We need the rear cover of a small drone camera head that tilts 45° down on a side pivot. Origin: where lens axis and tilt axis cross; z forward, y up, x across.

The front half meets it at z = 0, with an outline x ±19.5, y −17.4 to 19.9, and a 23 mm wide pivot housing to x = −27. The camera board's rear face is at z = 4. Two 1.7 x 10 mm screws at (14.2, −12) and (−14.2, 14) pass through it into the front half's bosses, which start at z = 5. The board gives off up to 1.3 W. Its lead leaves at the centre through a grommet made for a 7.6 mm hole in a 1 mm wall.

Half of a 6 mm pivot stub runs here, x = −27.5 to −22.8, with a washer at its inner end and a 6 x 1.5 mm O-ring at −27.35, squeezed 0.2 mm. A 2.9 mm stop pin reaches y = 7.1, z = −2.95 at full tilt. Behind the axis, stay within 17 mm. 100,000 a year.

This half closes the box, holds the board and lets its heat out. It's an ABS moulding 13.5 mm deep with walls of about 1 mm, which also suits the grommet.

Two posts, 5.6 mm across, rise past the joint to z = 4 and bear on the board. The screw heads sink inside them to z = 0.5, which leaves about 5.5 mm of thread in the front bosses. Two screws therefore clamp the board and hold both halves together.

Six slots, 8 x 1.5 mm, flank the grommet hole and vent the 1.3 W. They lie in the rear wall, so the mould opens straight.

At the side the housing forms half of the pivot bore, with a web for the washer and a pocket that leaves the O-ring 1.3 mm. A window ends at z = −4.4, where its edge meets the stop pin at 45° down.

A solid web for the washer would be a block 4.2 mm thick and 11 mm wide, among walls of 1 mm. It would sink, pull the bore out of round and slow every shot. The web is therefore hollowed from the joint between x = −25 and −23.8, down to the housing's outer wall, on both sides of a 1 mm rib that stays in the middle, from the bore to that wall. That leaves 1 mm for the washer and 1 mm behind the O-ring's pocket, and at most 2.1 mm beside the pocket. The rib ties the washer's side to the end wall. Without it, that side would bend under the O-ring's push and lose much of the 0.2 mm squeeze that holds the tilt.

CAD program (build123d, mm):

```python
"""Camera back."""

import math
from build123d import *

DRAFT = 0.6
CLEAR = 1.9
WELL = 3.6
TILT_RANGE = 45
HEAD_HALF, HEAD_LOW, HEAD_HIGH, HEAD_DEPTH, HEAD_WALL = 19.5, -17, 19.5, 13.5, 1.05
DRUM_R = 11.5
DRUM_END = -27
MODULE_Z, MODULE_SCREWS, GROMMET_D = 4, [(14.2, -12), (-14.2, 14)], 7.6
BRACKET_FACE = -27.5
STUB_D = 6
STUB_L = 4.7
STOP_R = 7.7
STOP_D = 2.9
RING_CORD, RING_SEAT, RING_SQUEEZE, RING_POCKET = 1.5, 0.15, 0.2, 9.3  # O-ring 6 x 1.5


def tan(degrees):
    return math.tan(math.radians(degrees))


def drafted(outline, root, tip, draft=DRAFT):
    """The outline, lying at the height root, drawn up or down to tip and narrowing on the way."""
    solid = Solid.extrude(Pos(0, 0, root) * outline.face(), (0, 0, tip - root))
    sides = [f for f in solid.faces() if abs(f.normal_at().Z) < 0.5]
    return solid.draft(sides, Plane((0, 0, root), (1, 0, 0), (0, 0, tip - root)), draft)


def peg(x, y, root, tip, d, draft=DRAFT):
    """A round boss or hole, d across at its tip."""
    h, plane = abs(tip - root), Plane((x, y, root), (1, 0, 0), (0, 0, tip - root))
    return Solid.make_cone(d / 2 + h * tan(draft), d / 2, h, plane) if draft else Solid.make_cylinder(d / 2, h, plane)


def rib(x0, x1, y0, y1, root, tip, r=0.0, draft=DRAFT, edge=0.0):
    """A rib, block or pocket with these sizes at its tip; r rounds its corners and edge its tip."""
    more = abs(tip - root) * tan(draft)
    with BuildSketch() as outline, Locations(((x0 + x1) / 2, (y0 + y1) / 2)):
        w, h = abs(x1 - x0) + 2 * more, abs(y1 - y0) + 2 * more
        RectangleRounded(w, h, r + more) if r else Rectangle(w, h)
    solid = drafted(outline.sketch, root, tip, draft)
    return solid.fillet(edge, solid.edges().group_by(Axis.Z)[-1 if tip > root else 0]) if edge else solid


def oval(x, y, length, width, root, tip, draft=DRAFT, edge=0.0, turn=0):
    """The same with round ends."""
    more = 2 * abs(tip - root) * tan(draft)
    with BuildSketch() as outline, Locations((x, y)):
        SlotOverall(length + more, width + more, rotation=turn)
    solid = drafted(outline.sketch, root, tip, draft)
    return solid.fillet(edge, solid.edges().group_by(Axis.Z)[-1 if tip > root else 0]) if edge else solid


def turned(*profile):
    """A body of revolution about z, from (radius, height) or (radius, height, corner radius)."""
    with BuildPart() as part:
        with BuildSketch(Plane.XZ) as section:
            Polygon(*(p[:2] for p in profile), align=None)
            for r, z, corner in (p for p in profile if len(p) == 3):
                fillet(section.vertices().sort_by_distance((r, z, 0))[0], corner)
        revolve(axis=Axis.Z)
    return part.part.solid()


def cross_pin(x0, x1, d, y=0.0, z=0.0):
    return Solid.make_cylinder(d / 2, abs(x1 - x0), Plane((min(x0, x1), y, z), (0, 1, 0), (1, 0, 0)))


def pivot_profile(*points):
    """A body of revolution about the tilt axis, from (radius, x)."""
    return Plane.YZ.location * turned(*points)


def camera_half(side):
    """The box and half of the pivot's drum, for the front (1) or the back (-1)."""
    box = lambda less: rib(less - HEAD_HALF + 0.4, HEAD_HALF - 0.4 - less, HEAD_LOW + less, HEAD_HIGH - less, 0, side * (HEAD_DEPTH - less), 3.5 - less, 1.5, 1.6 - less)
    half = Solid.make_box(80, 80, 40, Plane((-40, -40, -40 * (side > 0))))
    inner = BRACKET_FACE + STUB_L
    stop = STOP_R * math.sin(math.radians(TILT_RANGE / 2)) + STOP_D / 2
    with BuildPart() as shell:
        add(pivot_profile((0, DRUM_END - 0.15), (DRUM_R, DRUM_END + 0.15, 0.6), (DRUM_R, -15), (0, -15)))
        add(half, mode=Mode.SUBTRACT)
        add(box(0))
        hollow = pivot_profile((0, DRUM_END + HEAD_WALL), (DRUM_R - HEAD_WALL, DRUM_END + HEAD_WALL + 0.35), (DRUM_R - HEAD_WALL, -14), (0, -14))
        # the washer's web is two walls tied by a rib in the middle, as a solid block would sink
        web = [rib(x0, x1, -y, y, side * DRUM_R, 0) for x0, x1, y in ((DRUM_END, -25, 5.5), (-23.8, inner, 5.5), (-25.5, -23.3, 0.5))]
        add([box(HEAD_WALL), hollow - web - half], mode=Mode.SUBTRACT)
        # the stub's bearing, the pocket from which the friction ring presses the head square against the washer, and the window that limits the tilt
        add([cross_pin(-30, -20, STUB_D + 0.2), cross_pin(-30, BRACKET_FACE + RING_SEAT + RING_CORD - RING_SQUEEZE, RING_POCKET),
             rib(-30, DRUM_END + 2, STOP_R - 2.1, STOP_R + 1.7, -side, side * stop)], mode=Mode.SUBTRACT)
    return shell.part


with BuildPart() as back:
    add(camera_half(-1))
    add([peg(x, y, 0.5 - HEAD_DEPTH, MODULE_Z, WELL + 2) for x, y in MODULE_SCREWS])
    add([s for x, y in MODULE_SCREWS for s in (peg(x, y, -HEAD_DEPTH, MODULE_Z - 3.5, WELL), peg(x, y, 0, MODULE_Z, CLEAR, 0))], mode=Mode.SUBTRACT)
    add([peg(0, 0, -HEAD_DEPTH, -10, GROMMET_D, 0), *(oval(s * 10.5, y, 8, 1.5, -HEAD_DEPTH - 1, -11) for s in (-1, 1) for y in (-4, 0, 4))], mode=Mode.SUBTRACT)  # lead and vents

result = back.part
```
